Two of these stiffen the base of a palletizing robot, one on each side of the lifting column: 400 a year. Each stands on edge, welded under a flat deck.

Heights are from the floor, lengths from the column's axis. The deck's underside is at 124 mm. End plates close the base at ±694. Across the machine there is room from 97, where the column's screw blocks end, to 108, where the fork lane begins. Stay 20 mm off the floor.

The base stands on feet at ±675. Take 175 kg at mid-length and a tipping moment of 262 N m there, shared by the two ribs.

A mechanic reaches through from the side to the belt, roller and brake, which lie within 192 mm of the column's axis. At ±450, 116 high, a 16 mm square tube butts against the outer face; a 3 mm sensor lead comes out of it and goes on inward through a rubber bush for an 8 mm hole.

A flat bar on edge gives the most stiffness in a slot 11 mm wide. I laser-cut it from 8 mm S235, 1388 long and 94 high, from the deck down to 30 above the floor. It needs no folds, and both ribs are the same.

Three windows let a hand through: 150 long in the middle and 120 at ±175, all 56 high with 15 mm corners. The posts between them keep the strips above and below short.

At the middle window each rib takes half of 580 + 131 N m, or 356. The section there has 9290 mm³, so 38 MPa. Shear bends the 19 mm strips by themselves and adds about 40. Some 80 MPa is well under the steel's 235, even with no help from the deck.

The 8 mm lead holes sit at ±450, on the tubes' centres.

The model, in CadQuery:

```python
"""Deck rib, drawn lying flat: x runs along the base from the column's axis, y up from the floor, and z from the inner face to the outer."""

import cadquery as cq

SHOULDER_LEAD_HOLE = 8
DECK_Z = 130
DECK_HALF, DECK_T, DECK_SKIRT, DECK_RIB_T, DECK_FORK_TOP = 700, 6, 30, 8, 108
DECK_UNDER = DECK_Z - DECK_T
BEARER_X, BEARER_SIDE = 450, DECK_UNDER - DECK_FORK_TOP  # a tine lifts on it, and a sensor's lead crosses the lane inside it
RIB_WAYS = [(side * BEARER_X, DECK_UNDER - BEARER_SIDE / 2) for side in (-1, 1)]
RIB_WINDOWS = ((-175, 120), (0, 150), (175, 120))
RIB_MIDDLE = (DECK_UNDER + DECK_SKIRT) / 2

rib = (
    cq.Workplane("XY")
    .center(0, RIB_MIDDLE)
    .rect(2 * (DECK_HALF - DECK_T), DECK_UNDER - DECK_SKIRT)
    .extrude(DECK_RIB_T)
)
for x, length in RIB_WINDOWS:
    window = (
        cq.Workplane("XY")
        .center(x, RIB_MIDDLE)
        .rect(length, 56)
        .extrude(DECK_RIB_T)
        .edges("|Z")
        .fillet(15)
    )
    rib = rib.cut(window)

lead_holes = cq.Workplane("XY").pushPoints(RIB_WAYS).circle(SHOULDER_LEAD_HOLE / 2).extrude(DECK_RIB_T)
result = rib.cut(lead_holes)
```
